The right-hand fan of a toy jet turns at 49,000 rpm, counter-clockwise seen from the front, and should give 0.5 N from 2.3 N·mm of torque.

Its rotor runs in a ring of 31 mm bore. The ring's front edge lies 12 mm ahead of a fixed motor tube, 12 mm in diameter, with a 4.4 mm hole in its front lip. The motor's face is 1 mm behind the front of that lip. From it a 1 mm shaft stands out 5.2 mm, with a knurl 1.1 mm over its crests for 4 mm near the end.

Air must leave at about 26 m/s. Grass and grit will come through. The rotor has to go on quickly at the bench. 50,000 a year.

The diameter is 30 mm, which leaves about 0.5 mm at the tips. A pitch of 42 mm at 817 turns a second gives 34 m/s, enough over the needed 26 for the blades to work at an angle.

Six blades fit without overlapping. At the hub's surface each has 5.5 mm of circumference and is about 4.3 mm wide seen from the front, so the blades let a two-part mould, parted along them, open straight. So does the hub, because its side is parallel, 10.6 mm wide over its whole 7 mm. A side that narrows toward the front by 0.08 mm in radius would suit the mould's front half, but behind each blade, where only the rear half reaches, it would be an undercut of up to 0.07 mm. The blades are 0.9 mm thick, with edges blunt enough to fill. PA6 stands the grit, and spinning loads a blade's root by only about 2.5 MPa.

The hub is 10.6 mm wide, to lead air past the motor tube, and hollow to save mass. Inside, a 3 mm boss with a 1 mm bore grips the knurl. The bore ends at the shaft's tip, so pressing the rotor home leaves 0.5 mm between hub and tube.

CAD program (CadQuery, mm):

```python
"""Right rotor."""

import math
import cadquery as cq

SHAFT_D = 1
SHAFT_OUT = 5.2
TUBE_LIP = 1
ROTOR_D, BLADES, BLADE_PITCH = 30, 6, 42
BLADE_WALL, BLADE_EDGE = 0.9, 0.68  # the edges are blunt enough to fill
BLADE = [(4, 3.6), (6.8, 4.9), (9.6, 5.4), (12.4, 4.9), (15.2, 3.5)]  # radius, and width seen from the front
HUB_D, HUB_LENGTH, SPINNER, ROTOR_GAP, BOSS_D = 10.6, 7, 2.6, 0.5, 3  # the hub's depth and inside


def blade_lines(hand):
    """At each radius the middle of the blade and half its chord; the pitch is constant."""
    return [(cq.Vector(r, 0, -HUB_LENGTH / 2), cq.Vector(0, width / 2, hand * width / 2 * BLADE_PITCH / (2 * math.pi * r))) for r, width in BLADE]


def blade(hand):
    """A leaf-shaped blade, cambered toward the front."""
    sections = []
    for middle, chord in blade_lines(hand):
        deep = cq.Vector(0, 0, chord.Length / chord.y / 2)
        flanks = [[middle - chord + deep * (s * BLADE_EDGE), middle + deep * (s * BLADE_WALL - 0.3), middle + chord + deep * (s * BLADE_EDGE)] for s in (1, -1)]
        sections.append(cq.Wire.assembleEdges([cq.Edge.makeSpline(flanks[0]), cq.Edge.makeLine(flanks[0][2], flanks[1][2]),
                                               cq.Edge.makeSpline(flanks[1][::-1]), cq.Edge.makeLine(flanks[1][0], flanks[0][0])]))
    return cq.Solid.makeLoft(sections)


def rotor(hand):
    """z runs aft from the hub's rear face. The hub is a cup with a spinner, and a boss that is pressed onto the shaft's knurl."""
    r, back, depth = HUB_D / 2, ROTOR_GAP + TUBE_LIP - 0.5, SHAFT_OUT - ROTOR_GAP - TUBE_LIP
    ring = cq.Workplane("XY").circle(ROTOR_D / 2).circle(r - 0.5).extrude(2 * HUB_LENGTH, both=True)
    leaf = cq.Workplane(obj=blade(hand)).intersect(ring)
    bore = SHAFT_D / 2
    # The hub's side is parallel, because both halves of the mould draw along it
    fan = (
        cq.Workplane("XZ")
        .polyline([(0, -HUB_LENGTH - SPINNER), (0, -depth), (bore, -depth), (bore, back - 0.3), (bore + 0.3, back), (BOSS_D / 2, back),
                   (BOSS_D / 2 + 0.1, -HUB_LENGTH - 0.8), (r - 1.15, -HUB_LENGTH + 0.5), (r - 1.05, 0), (r, 0), (r, -HUB_LENGTH)])
        .radiusArc((0, -HUB_LENGTH - SPINNER), HUB_D * 0.7)
        .close()
        .revolve(360, (0, 0, 0), (0, 1, 0))
    )
    for i in range(BLADES):
        fan = fan.union(leaf.rotate((0, 0, 0), (0, 0, 1), i * 360 / BLADES))
    return fan


result = rotor(1)
```
